On each side of a swimming robot an arm runs forward and must be lengthened to carry a crossbar with sensors. Design the piece between arm and bar; two per robot, 300 a year.

Datum: the rear one of two M3 bolts in the arm, y forward. The second bolt is at y 10, at the same height. Spacers hold the piece's outer face 88 mm from the robot's middle plane. The crossbar is 10 mm high, stands across the robot at the bolts' height, and has its rear face at y 81. Two M3 bolts go through it 70 and 80 mm from the middle plane.

It sits at the front of the robot, which meets the pool's wall first. A 30 N knock, from the front or on the bar's end, is shared by the two sides. The water is chlorinated, and scrapes are certain.

Scrapes would go through a coat, so I choose bare 304 strip, laser-cut and tumbled. One bend gives a flat for the arm and a tab for the crossbar, with no joint between.

The strip is 10 mm wide, as high as the bar, and 2.66 mm thick. In a side knock each strip takes 15 N on 71 mm from the front arm bolt, or 1,065 N mm. Through the bolt hole 6.8 mm of width is left, so the stress is 133 MPa, against about 205 at yield.

The long leg measures 86 mm and the tab 23 mm. The tab's first hole ends about 1 mm from the bend, which would pull it oval, so both tab holes are drilled afterwards. Five more holes follow the two arm bolts at 10 mm pitch. All holes lie on the centre line, so one shape serves both sides.

CAD program (build123d, mm):

```python
"""Reach strip. Lengthens an arm; its bent end takes the crossbar.

x runs forward from the strip's rear end, 5 mm behind the rear arm bolt, and z inward from its outer face.
The sizes named _Y count aft instead, from 4 mm behind that bolt; those named _X count from the robot's middle plane.
"""

from build123d import *

REACH_T = 2.66
KIT_HOLE = 3.2
KIT_PITCH = 10
SIDES = (1, -1)  # the tab's inner hole, then its outer one
ARM_X = 94
ARM_BOLT_Y = (-4, -14)
ARM_SPACER_L = 6
REACH_X = ARM_X - ARM_SPACER_L  # the reach strips' outer faces
BAR_Y = -85
BAR_W = 10
REACH_START_Y = 1
SENSOR_X = (75, 15, -15, -75)


def folded(mid_line, thickness, radius, plane):
    """The section of a bent strip along its middle line."""
    with BuildSketch(plane) as sketch:
        with BuildLine():
            FilletPolyline(*mid_line, radius=radius + thickness / 2)
        trace(line_width=thickness)
    return sketch.sketch


def facing(origin, z_dir, x_dir=None):
    return Plane(origin=origin, x_dir=x_dir, z_dir=z_dir).location


REACH_L, REACH_TAB = REACH_START_Y - BAR_Y, REACH_X - SENSOR_X[0] + KIT_PITCH
REACH_HOLES = [REACH_START_Y - ARM_BOLT_Y[0] + k * KIT_PITCH for k in range(7)]
REACH_TAB_HOLES = [REACH_X - SENSOR_X[0] + s * KIT_PITCH / 2 for s in SIDES]

t = REACH_T
with BuildPart() as strip:
    extrude(folded([(0, t / 2), (REACH_L - t / 2, t / 2), (REACH_L - t / 2, REACH_TAB)], t, t, Plane.XZ), BAR_W / 2, both=True)
    with Locations(*[Pos(x, 0, 0) for x in REACH_HOLES], *[facing((REACH_L, 0, z), (1, 0, 0)) for z in REACH_TAB_HOLES]):
        Cylinder(KIT_HOLE / 2, 3 * t, mode=Mode.SUBTRACT)

result = strip.part
```
